400 a year, one for each bench-top sintering furnace: the round plate that carries the insulating table and shuts the chamber from below.

**Below it:** the ram head's flange, Ø50, with three M4 threads at 18 mm radius, 120° apart. A spigot of Ø19.96 rises 9 mm from the flange. It centres this plate, and its top 4 mm must centre the table.

**On it:** a fibre table with a flat base of Ø140.

**Above it, when shut:** a flat steel seat with a hole of Ø143 and an outside of Ø196. A hollow silicone ring, 135 mm inside and 4 mm thick, has to seal against it, squeezed by a quarter. The spring leaves 43 N for closing.

**Room:** 96 mm from the axis, because of a column behind.

If the table comes down on a hand, the rim meets 114 N from below. Sintered crowns pass over this plate and must stay unstained.

The plate has to carry the table, hold the seal and stop at a fixed squeeze. I make it Ø155 x 5 from 304, which won't rust near the work. A laser-cut blank is turned flat on both faces, and the seal's groove is turned in.

The groove runs from Ø142 to Ø152, 3 mm deep. The ring is stretched 5% onto the inner wall, so it stays in place, and stands 1 mm proud. The narrow rim outside the groove lands on the seat and limits the squeeze to that 1 mm, a quarter of 4. The inner wall also clears the Ø140 table by 1 mm.

The groove leaves 2 mm of metal, the weakest place. For a finger 15 mm wide at the rim: 114 × 6.5/(15 × 2²/6) = 74 MPa, well under the roughly 215 MPa at which 304 yields.

The Ø20 H7 bore fits the spigot, which stands 4 mm proud for the table. The three M4 holes are countersunk, so the table lies flat.

CAD program (CadQuery, mm):

```python
"""Lift plate."""

from math import cos, radians, sin
import cadquery as cq


def polar(radius, angles):
    return [(radius * cos(radians(a)), radius * sin(radians(a))) for a in angles]


CLEARANCE = {3: 3.4, 4: 4.5, 5: 5.5, 6: 6.6}
SUNK_HEAD = 2.24  # times the thread size
BREAK = 0.4
PLATE_D = 155
PLATE_T = 5
SEAL_BORE = 142
SEAL_GROOVE_D = 152
SEAL_GROOVE_DEPTH = 3
RAM_SPIGOT_D = 20
PLATE_SCREWS = polar(18, range(90, 360, 120))

plate = (
    cq.Workplane("XY")
    .circle(PLATE_D / 2)
    .extrude(PLATE_T)
    .edges("%CIRCLE")
    .chamfer(BREAK)
    .faces(">Z")
    .workplane()
    .hole(RAM_SPIGOT_D)
    .faces(">Z")
    .workplane()
    .pushPoints(PLATE_SCREWS)
    .cskHole(CLEARANCE[4], SUNK_HEAD * 4, 90)
    .faces(">Z")
    .workplane()
    .circle(SEAL_GROOVE_D / 2)
    .circle(SEAL_BORE / 2)
    .cutBlind(-SEAL_GROOVE_DEPTH)
)

result = plate
```
